- Lid over the air valves in the rear of a machine base, lifted off by one fitter.
- Opening: 690 mm between side walls. It runs forward from the rear wall to a fixed cover that ends 484 mm from that wall.
- It rests 4 mm below deck level on 20 mm ledges along both sides and the rear wall, and on a front ledge from 473 to 493 mm.
- The side ledges have M4 threads 10 mm from the walls, at 50 and 430 mm from the rear wall.
- Two bought snap-in pulls, for openings of 36 × 100 mm in a 4 mm panel, 16 mm deep.
- The top is flush and carries a foot: 1,000 N anywhere.
- Yearly need: 120.

Flush on ledges 4 mm down means a 4 mm plate, which also suits the pulls' catches. It is 688 × 481 mm, 1 mm clear of the walls and of the joint line in front.

A foot in the middle spans 453 mm between the front and rear ledges. Counting only the 450 mm strip between the pulls, 1,000 × 453 / 4 over a modulus of 1,200 mm³ gives about 95 MPa. Plain S235 therefore needs no ribs, which would hang down over the valves.

The plate weighs about 10 kg. The pulls stand 490 mm apart and 270 mm from the rear wall, a little ahead of the middle, so it lifts nearly level with two hands.

Four countersunk M4 screws hold it: few to undo, and no heads to trip on. The outline and openings are laser cut, the screw holes drilled and countersunk, then all is powder coated.

CAD program (CadQuery, mm):

```python
"""Hatch. x = 0 lies midway between the side walls, y = 0 lies 670 mm ahead of the rear wall with +y toward it, and z = 0 is the underside."""

import cadquery as cq

CLEAR = {2.5: 2.9, 3: 3.4, 4: 4.5, 5: 5.5, 6: 6.6, 8: 9, 10: 11, 12: 13.5}  # ISO 273 medium
SUNK_HEAD = 2.24  # ISO 10642 head over thread diameter
BASE_W = 700
BASE_L = 1350
WALL_T = 5
DECK_T = 4
INNER_W, INNER_L = BASE_W - 2 * WALL_T, BASE_L - 2 * WALL_T
LEDGE = 20
HATCH_Y, DECK_GAP = 187, 1
DECK_SCREWS = {"front": (-560, -300, -40), "middle": (40, 150), "rear": (240, 620)}
PULL = (36, 100)
PULL_AT = (245, 400)

LEDGE_X = INNER_W / 2 - LEDGE / 2
PULLS = [(side * PULL_AT[0], PULL_AT[1]) for side in (-1, 1)]

name = "rear"
y0 = HATCH_Y
y1 = INNER_L / 2
screws = [(side * LEDGE_X, y) for side in (-1, 1) for y in DECK_SCREWS[name]]

holes = cq.Workplane("XY").pushPoints(PULLS).rect(*PULL).extrude(DECK_T).edges("|Z").fillet(4)

cover = (
    cq.Workplane("XY")
    .center(0, (y0 + y1) / 2)
    .rect(INNER_W - 2 * DECK_GAP, y1 - y0 - 2 * DECK_GAP)
    .extrude(DECK_T)
    .cut(holes)
    .faces(">Z")
    .workplane(origin=(0, 0, DECK_T))
    .pushPoints(screws)
    .cskHole(CLEAR[4], SUNK_HEAD * 4, 90)  # 90 degree countersink for ISO 10642
)

result = cover
```
